After a motor's stator is wound, each slot holds the sides of two coils of different phases, with up to 240 V between them, and its mouth is still open to the rotor. One strip should close the mouth and keep the phases apart at 140 °C. The slot lies between teeth 30° apart and is lined 0.5 mm thick. From the shaft's axis, along a tooth's middle, the liner's flaps end at 28.8 mm and the coils begin at 29.5 mm; the liner's side stands 4.25 mm off that middle. In the slot's centre line the lined bottom is at 40.4 mm, and the coils leave a gap of 1.9 mm. The slot is 68.2 mm long and open at both ends; varnish follows. Twelve a motor make 72,000 a year.

Closing the mouth and parting the phases are two walls that meet, so the section is a T. It is extruded in PPSU, which bears the 140 °C, and cut to the slot's 68.2 mm.

The bar is 0.7 mm thick, exactly the room between flaps and coils. It is bent by 15° on each side of the middle, so that it lies flat on both flaps, and overlaps each by nearly 2 mm. It stops 0.35 mm short of the liner's sides, which lets it slide in from the end.

The stem is also 0.7 mm thick and stands in the gap between the coils with about 0.6 mm free on each side, for wires that don't lie quite straight. It reaches out to 40 mm, just short of the bottom, so within the slot the two phases face each other only through plastic. The section's corners are rounded by 0.3 mm to spare the enamel as the wedge is pushed in. As the bar has no play under the coils, a leading end cut square could still scrape their wires, so the edges of both ends are broken by 0.2 mm after cutting, and either end can go in first.

CAD program (CadQuery, mm):

```python
"""Slot wedge."""

import cadquery as cq
from math import cos, radians, sin, tan

SLOTS, SHEETS, SHEET_T = 12, 180, 0.35
STACK_L = SHEETS * SHEET_T
SHOE_X = 28.3
INSULATOR_T = 2.6
LINER_T = 0.5
LINER_L = STACK_L + 2 * INSULATOR_T
WEDGE_T, WEDGE_REACH, WEDGE_TOP, WEDGE_EDGE = 0.7, 4.6, 40, 0.2


def slope(height, angle):
    return height * tan(radians(angle))


half, flap = 180 / SLOTS, SHOE_X + LINER_T
c, s = cos(radians(half)), sin(radians(half))
under, over = ((x * c + WEDGE_REACH * s, WEDGE_REACH * c - x * s) for x in (flap, flap + WEDGE_T))
crook = (flap + WEDGE_T) / c - slope(WEDGE_T / 2, half)
side = [under, over, (crook, -WEDGE_T / 2), (WEDGE_TOP, -WEDGE_T / 2)]
wedge = (
    cq.Workplane("XY")
    .polyline([(flap / c, 0), *side, *[(x, -y) for x, y in side[::-1]]])
    .close()
    .extrude(LINER_L)
    .edges("|Z")
    .fillet(0.3)
)
# The cut ends' edges are broken, to spare the enamel whichever end leads
wedge = wedge.faces("|Z").edges().chamfer(WEDGE_EDGE)

result = wedge
```
